Under each half of a bench lid, a cross batten holds up the slats at mid-span and takes the sitter's weight straight to the long walls. From the lid's centreline, the lid's rails begin at ±190, with undersides 8 mm lower than the slats'. The walls' inner faces are at ±222. Each wall has a seat, 42 wide and reaching to ±235, with its floor 10 mm below the rails' undersides (10.2 at the rear); at the front it also stops the closing lid. The rails have pilots at ±205 for 3.5 × 25 countersunk screws, with 15 mm of thread to go into the rail. One 80 kg sitter, spread over the 380 mm between the rails, puts 400 N on each end. The part is outdoors, above stored cushions; 12,000 a year.

The batten has to fill two heights: 18 mm under the slats and 10 mm under the rails. So it is an oiled acacia stick, 36 × 18 and 464 long, with an 8 mm lap routed from the top at each end. The lap's shoulders stand at ±189.5, which leaves 0.5 mm to each rail.

The ends reach 10 mm onto the walls, wood on wood, with 3 mm to spare in the seat. The screws only hold the batten to the lid; they don't carry the sitter.

With 400 N at each end and the sitter spread over 380 mm, the middle sees 27 MPa. At the lap, 400 × 37.5 / (36 × 10² / 6) = 25 MPa, so the two sections are about equally worked.

The screw holes are 3.9 mm, countersunk from below, so the heads don't catch on cushions.

The model, in OpenSCAD:

```openscad
// Lid batten.

$fn = 96;

DEPTH = 480;
EASE = 2;  // radius on the long edges of all wood
FRAME_W = 50;  // rails, uprights, stiles and lid members
FRAME_T = 18;
SLAT_W = 36;  // slats and battens
INSIDE_W = DEPTH - 2 * FRAME_T;
LID_SLAT_T = 10;
LID_SPAN = DEPTH - 2 * FRAME_W;
BEARING = 10;
LAP_SCREW_IN = 15;
LAP_DEPTH = FRAME_T - LID_SLAT_T;
LAP_SHOULDER = (LID_SPAN - 1) / 2;
LID_BATTEN_L = INSIDE_W + 2 * BEARING;
LAP_SCREW_X = [-LID_SPAN / 2 - LAP_SCREW_IN, LID_SPAN / 2 + LAP_SCREW_IN];
SCREW_HEAD = 7;
SCREW_HOLE = 3.9;
eps = 0.01;

module stick(length, width, thickness) {
    rotate([90, 0, 90])
        linear_extrude(length, center = true)
            offset(r = EASE)
                square([width - 2 * EASE, thickness - 2 * EASE], center = true);
}

module laps() {
    length = LID_BATTEN_L - 2 * LAP_SHOULDER;
    for (x = [-LID_BATTEN_L / 2, LID_BATTEN_L / 2])
        translate([x - length / 2, -SLAT_W / 2 - eps, FRAME_T / 2 - LAP_DEPTH])
            cube([length, SLAT_W + 2 * eps, LAP_DEPTH + eps]);
}

// 90 degree countersink at z = 0, hole upwards
module screw_hole() {
    translate([0, 0, -eps]) {
        cylinder(h = FRAME_T + 2 * eps, d = SCREW_HOLE);
        cylinder(h = SCREW_HEAD / 2 + eps, r1 = SCREW_HEAD / 2 + eps, r2 = 0);
    }
}

module batten() {
    difference() {
        stick(LID_BATTEN_L, SLAT_W, FRAME_T);
        laps();
        for (x = LAP_SCREW_X)
            translate([x, 0, -FRAME_T / 2])
                screw_hole();
    }
}

batten();
```
